Each side of a driverless vehicle has an upright clear panel, 5 mm thick and 61 high, lit through its lower edge. We need the piece that holds the panel and its light strip, 96 a year. The strip is 6 mm wide, 2 thick and 430 long, gives off 3 W, and must be replaceable from the end. The piece stands on the frame's floor between corner posts 460 mm apart, whose outer faces lie 2.5 mm inside the panel's centre plane. M4 threads lie 150 and 170 mm either side of the middle, 10 mm outside the panel's centre plane, and the floor there ends 14.5 mm outside that plane.

Panel and strip need the same section along the whole side, so this is a stock edge-light extrusion in 6063 aluminium, sawn to 430 mm to suit the strip. That leaves 15 mm to each post. The post stands 0.5 mm in the way of the strip's inner edge, and the 0.5 mm of play that the strip has at each side leaves no clearance there. So the strip is slid in from the end before the channel is set between the posts; to replace it, undo the channel's four screws and lift the channel out.

The body is 10 wide and 18 high. A slot 5.2 wide and 11 deep holds the panel upright. It stands on two small ledges with a 3.6 mm gap between them. The strip lies in a 7 mm wide room below and shines up through the gap, so the panel never rests on the diodes. The aluminium also spreads the strip's 3 W.

A foot 9 mm wide and 2 thick runs along the outside and ends 14 mm from the panel's centre plane, still on the floor where the screws are. Four 4.5 mm holes in it take the screws.

The model, in build123d:

```python
"""Light channel."""

from build123d import *

PANEL_T = 5
DIFFUSER_Z = 54
CLEAR = {3: 3.4, 4: 4.5, 5: 5.5, 6: 6.6, 8: 9, 10: 11}
BASE_Z = 35
BASE_T = 12
BASE_TOP = BASE_Z + BASE_T
LIP_X = 160
CHANNEL_L, CHANNEL_W, CHANNEL_H, CHANNEL_FOOT, CHANNEL_FOOT_T = 430, 10, 18, 9, 2
CHANNEL_HOLES = [(side * LIP_X + x, -10) for side in (1, -1) for x in (-10, 10)]
LED_W = 6
LED_Z = 50


def outline(points, plane=Plane.XY):
    """A polygon; a corner's third value is its radius."""
    with BuildSketch(plane) as sketch:
        Polygon(*[p[:2] for p in points], align=None)
        for x, y, radius in [p for p in points if len(p) == 3]:
            fillet(sketch.vertices().sort_by_distance((x, y, 0))[0], radius)
    return sketch.sketch


def mirrored(half):
    """A whole outline from its half at +x."""
    return half + [(-p[0], *p[1:]) for p in half[::-1]]


def rounds(points, d, z0, z1, mode=Mode.ADD):
    with Locations(*[(x, y, (z0 + z1) / 2) for x, y in points]):
        Cylinder(d / 2, abs(z1 - z0), mode=mode)


def holes(points, d, z0, z1):
    rounds(points, d, z0, z1, Mode.SUBTRACT)


def channel_section():
    """Stock edge-light profile: a slot for the plate over a room for the strip, and a foot."""
    half, lip, room, ledge = CHANNEL_W / 2, PANEL_T / 2 + 0.1, LED_W / 2 + 0.5, DIFFUSER_Z - BASE_TOP
    inside = mirrored([(lip, CHANNEL_H), (lip, ledge), (1.8, ledge), (1.8, ledge - 1), (room, ledge - 1), (room, LED_Z - BASE_TOP)])
    return [(half, 0), (half, CHANNEL_H), *inside, (-half, CHANNEL_H), (-half, CHANNEL_FOOT_T), (-half - CHANNEL_FOOT, CHANNEL_FOOT_T), (-half - CHANNEL_FOOT, 0)]


with BuildPart() as channel:
    extrude(outline(channel_section(), Plane.YZ), CHANNEL_L / 2, both=True)
    holes(CHANNEL_HOLES, CLEAR[4], 0, CHANNEL_FOOT_T)

result = channel.part
```
